A two-way hinge joins two screen panels whose edges, 18.5 mm thick, face each other across a 6 mm gap. This part is the plate on each edge, and 360,000 are needed a year. Take the middle of the hinge on the panel's edge as datum: two 3 × 16 countersunk wood screws, with 6 mm heads, enter 12 mm above and below it. Upright pins of 2.5 mm lie 3 mm off the edge, one 10 mm to the front in one half of the height and one 10 mm to the back in the other half. Each pin is fast in a link's fork, 11.6 mm wide inside and centred at a screw's height, and must turn freely in this part. The link's flat plate passes 2.4 to 3.6 mm off the panel's edge. Each link may pull its pin with an estimated 170 N across the panel's thickness.

The part is stamped in a progressive die from 1.2 mm S235 strip, then tumbled and blackened. Its 13 × 45 mm plate lies flat on the wood, and from it one tongue runs to the front and one to the back, in opposite halves. Turned half round, the leaf is the same again, so one stamping serves both facing edges.

Each tongue is 11 mm wide, which leaves 0.3 mm at each side in the fork. It cranks up 20 degrees and curls 290 degrees round a 2.6 mm bore, so the pin has 0.1 mm of play. The eye is 5 mm across and clears both panel edges by 0.5 mm.

The pin's axis is 2.4 mm above the plate's middle plane. At 170 N the tongue sees 170 × 2.4 / 2.64 = 155 MPa in bending and 13 in compression, against a yield of 235.

The countersinks open to 6 mm over 4.6 mm holes, so the screw heads lie flush and leave the link its room.

The part in OpenSCAD (millimetres):

```openscad
// Leaf. Its back on z = 0, the pins along y; one tongue to the front and one to the back.

$fn = 96;

HINGE_L = 45;
LINK_H = 21;
HALF = (HINGE_L - LINK_H) / 2; // from the hinge's middle to each link and screw
GAP = 6; // between panels in line
PIN_SPAN = 20; // between the front and the back axis
STRIP_T = 1.2;
BEND_R = 1.2;
CORNER_R = 0.6;
LEAF_W = 13;
TONGUE_W = 11;
PIN_D = 2.5;
PIN_PLAY = 0.1; // the pin is fast in the link and turns in the leaf
LEAF_EYE = [20, GAP / 2, PIN_SPAN / 2, (PIN_D + PIN_PLAY) / 2]; // crank, height, reach, radius
CURL = 290; // degrees
SCREW_HEAD = 6;
SCREW_HOLE = 4.6; // the head's cone centres the leaf and lies flush
eps = 0.01;

// Where a knuckle's crank starts.
function neck(crank, height, reach, radius) =
    let (
        bend = BEND_R + STRIP_T / 2,
        eye = radius + STRIP_T / 2,
        straight = (height - STRIP_T / 2 - eye * cos(crank) - bend * (1 - cos(crank))) / sin(crank)
    )
    reach - (bend - eye) * sin(crank) - straight * cos(crank);

// The point at an angle on a circle.
function polar(centre, radius, angle) = centre + radius * [cos(angle), sin(angle)];

// The points along an arc, both ends included.
function arc(centre, radius, from, to) =
    let (steps = ceil($fn * abs(to - from) / 360))
    [for (i = [0 : steps]) polar(centre, radius, from + (to - from) * i / steps)];

// The end of a tongue that points along x, cranked and then curled round the pin.
module knuckle(width, crank, height, reach, radius) {
    start = neck(crank, height, reach, radius);
    bend = [start, STRIP_T + BEND_R];
    pin = [reach, height];
    bend_outer = BEND_R + STRIP_T;
    eye_outer = radius + STRIP_T;
    a = crank - 90; // where the bend ends and the curl begins

    rotate([90, 0, 0])
        linear_extrude(width, center = true)
            polygon(concat(
                [[start - eps, 0]],
                arc(bend, bend_outer, -90, a),
                arc(pin, eye_outer, a, a + CURL),
                arc(pin, radius, a + CURL, a),
                arc(bend, BEND_R, a, -90),
                [[start - eps, STRIP_T]]
            ));
}

start = neck(LEAF_EYE[0], LEAF_EYE[1], LEAF_EYE[2], LEAF_EYE[3]);

module eye() {
    translate([0, -HALF, 0])
        knuckle(TONGUE_W, LEAF_EYE[0], LEAF_EYE[1], LEAF_EYE[2], LEAF_EYE[3]);
}

module plate() {
    linear_extrude(STRIP_T)
        // all but the tongues' ends
        offset(r = -CORNER_R) offset(delta = CORNER_R) {
            offset(r = CORNER_R)
                square([LEAF_W - 2 * CORNER_R, HINGE_L - 2 * CORNER_R], center = true);
            for (p = [[start / 2, -HALF], [-start / 2, HALF]])
                translate(p)
                    square([start, TONGUE_W], center = true);
        }
}

module screw_hole() {
    translate([0, 0, -eps])
        cylinder(h = STRIP_T + 2 * eps, d = SCREW_HOLE);
    translate([0, 0, STRIP_T - SCREW_HEAD / 2])
        cylinder(h = SCREW_HEAD / 2 + eps, r1 = 0, r2 = SCREW_HEAD / 2 + eps);
}

module leaf() {
    difference() {
        union() {
            plate();
            eye();
            rotate([0, 0, 180])
                eye();
        }
        for (y = [HALF, -HALF])
            translate([0, y, 0])
                screw_hole();
    }
}

leaf();
```
